All positions are measured outward from the middle of the camera head.

- Carries one side of a sewer camera's tilting head and turns it.
- Head: an 8 mm reamed bore from 10.5 to 17.7 mm, then a slot 8.8 mm wide to 18.7 mm. The joint must be rigid and watertight.
- Fork arm: a 10 mm hole from 19.2 to 22.6 mm. Inside it a 9.5 x 1.5 mm O-ring sits in a groove 12.2 mm across, from 19.9 to 21.9 mm, and rubs on this part.
- Gear: 2.8 mm wide with a 7 mm hexagonal bore, starting at 22.8 mm, fixed without play.
- Bearing: 6 x 10 x 3 mm, from 26.3 to 29.3 mm.
- Torque up to 0.57 N m; side load up to 95 N from knocks.
- Dirty water outside the O-ring. 200 a year.

This is a stepped shaft whose diameters must run true to each other, so I turn it from 303 stainless and mill only the flats and the hexagon.

The inner end is 8.03 mm, a press fit in the head's bore, with a groove for a 1 mm O-ring that stops water creeping along the fit. Two flats, 8.76 mm apart, drop into the head's slot, so the torque doesn't depend on the press fit alone.

Next comes the 9.7 mm track for the fork's O-ring. It leaves the 1.5 mm cord 1.25 mm of room: enough squeeze to seal, with little drag. But the flats cut away part of the track's lead-in. If they ended square, at 18.8 mm, they would leave two sharp steps, 0.47 mm high, which can cut the O-ring as the shaft is pushed through it. So I mill each flat with a slope at its end, which rises to the track over 1 mm, at about 25 degrees, and has polished edges. The slopes end at 19.8 mm, just before the O-ring's groove, so the ring rubs on a full round. The hexagon is 7.03 mm across and the gear is pressed on, which leaves no play between gear and head.

The outer journal suits the 6 mm bearing. With 95 N acting there, the bending stress at the weakest place, the 6.4 mm core of the O-ring groove 11.4 mm inward, is at most about 42 MPa. Stiffness and fit decide the sizes, not strength.

The part in build123d (millimetres):

```python
"""Drive trunnion."""

from math import acos, cos, radians, sin, sqrt, tan
from build123d import *

ADD = Mode.ADD
CUT = Mode.SUBTRACT
LEAD_IN = 0.3
RING_FIT = 0.01
END_FLOAT = 0.1


def polar(r, angle):
    return r * cos(radians(angle)), r * sin(radians(angle))


def oblong(u0, u1, v0, v1, r=0):
    return [(u0, v0, r), (u1, v0, r), (u1, v1, r), (u0, v1, r)]


def hexagon(across):
    return [polar(across / sqrt(3), 30 + 60 * k) for k in range(6)]


FORK_FLAT = 29
ARM_WALL = 22.6
PAN_TRACK_R = 4.85
DISC_FLOOR = 0.3
HEAD_X, TRUNNION_FOOT, TRUNNION_SEAT, PAN_GEAR_X = 18.7, 10.5, 17.7, ARM_WALL + 0.2
TRUNNION_D, TRUNNION_GRIP, TRUNNION_SEAL_X = 8, 0.03, (14.9, 16.4)  # pressed into the head's reamed bore, for a rigid joint
PILOT_W = 8.8  # width of the head's slot; the flats that key into it are 0.04 narrower
PILOT_FLAT, FLAT_END, RAMP_L = PILOT_W / 2 - 0.02, HEAD_X + END_FLOAT, 1
RAMP = [(PILOT_FLAT, FLAT_END), (2 * PAN_TRACK_R - PILOT_FLAT, FLAT_END + 2 * RAMP_L), (2 * PAN_TRACK_R - PILOT_FLAT, FLAT_END)]  # drawn to twice its length, to pass out of the track
PAN_HEX = 7
PAN_BEARING_X = FORK_FLAT + DISC_FLOOR - 3
TRUNNION_R, TRUNNION_SHOULDER, TRUNNION_END = (TRUNNION_D + TRUNNION_GRIP) / 2, PAN_BEARING_X - END_FLOAT / 2, FORK_FLAT + DISC_FLOOR
TRUNNION_PROFILE = [(0, TRUNNION_FOOT), (3.7, TRUNNION_FOOT), (TRUNNION_R, TRUNNION_FOOT + 0.6), (TRUNNION_R, TRUNNION_SEAL_X[0]), *[(3.2, x) for x in TRUNNION_SEAL_X], (TRUNNION_R, TRUNNION_SEAL_X[1]),
                    (TRUNNION_R, TRUNNION_SEAT), (4.65, TRUNNION_SEAT), (PAN_TRACK_R, TRUNNION_SEAT + 0.4), (PAN_TRACK_R, PAN_GEAR_X), (3.95, PAN_GEAR_X), (3.95, TRUNNION_SHOULDER - 0.5),
                    (3.45, TRUNNION_SHOULDER), (3 - RING_FIT / 2, TRUNNION_SHOULDER), (3 - RING_FIT / 2, TRUNNION_END - LEAD_IN), (2.7, TRUNNION_END), (0, TRUNNION_END)]


def path(points):
    """The (start, middle or None, end) of each line and arc of a closed outline; a third number rounds its corner."""
    ends = []
    for before, here, after in zip(points[-1:] + points[:-1], points, points[1:] + points[:1]):
        corner, r = Vector(*here[:2]), here[2] if len(here) > 2 else 0
        a, b = (Vector(*before[:2]) - corner).normalized(), (Vector(*after[:2]) - corner).normalized()
        half = acos(max(-1, min(1, a.dot(b)))) / 2
        ends.append((corner + a * (r / tan(half)), corner + (a + b).normalized() * (r / sin(half) - r), corner + b * (r / tan(half))) if r else (corner, None, corner))
    out = []
    for this, following in zip(ends, ends[1:] + ends[:1]):
        out += [this] * (this[1] is not None) + [(this[2], None, following[0])]
    return out


def wire(steps):
    return Wire([Edge.make_line(a, b) if m is None else Edge.make_three_point_arc(a, m, b) for a, m, b in steps])


def outline(points):
    return Face(wire(path(points)))


def disc(r, u=0, v=0):
    return Face(Wire([Edge.make_circle(r, Plane((u, v, 0)))]))


def slab(sketch, axis, a, b, mode=ADD):
    """Extrudes a sketch or outline from a to b along x (drawn in y, z), y (in x, z) or z (in x, y)."""
    face = outline(sketch) if isinstance(sketch, list) else sketch
    plane = {"x": Plane.YZ.offset(min(a, b)), "y": Plane.XZ.offset(-max(a, b)), "z": Plane.XY.offset(min(a, b))}[axis]
    return extrude(plane * face, abs(b - a), dir=plane.z_dir, mode=mode)


def turned(profile, mode=ADD, at=Location()):
    """Revolves an (r, z) outline about z."""
    return revolve(at * (Plane.XZ * outline(profile)), Axis(at.position, Plane(at).z_dir), mode=mode)


def flats(section, a, b, reach=30):
    """Leaves only this section of a round piece between a and b."""
    slab(Face(disc(reach).outer_wire(), [outline(section).outer_wire()]), "z", a, b, CUT)


def trunnion():  # z counts outward from the middle of the head
    turned(TRUNNION_PROFILE)
    flats(oblong(-6, 6, -PILOT_FLAT, PILOT_FLAT), TRUNNION_SEAT, FLAT_END)
    for s in (1, -1):  # each flat ends in a slope with polished edges, which leads the fork's O-ring onto the track
        slab([(s * v, z) for v, z in RAMP], "x", -6, 6, CUT)


with BuildPart() as stub:
    trunnion()
    flats(hexagon(PAN_HEX + TRUNNION_GRIP), PAN_GEAR_X, PAN_BEARING_X)

result = stub.part
```
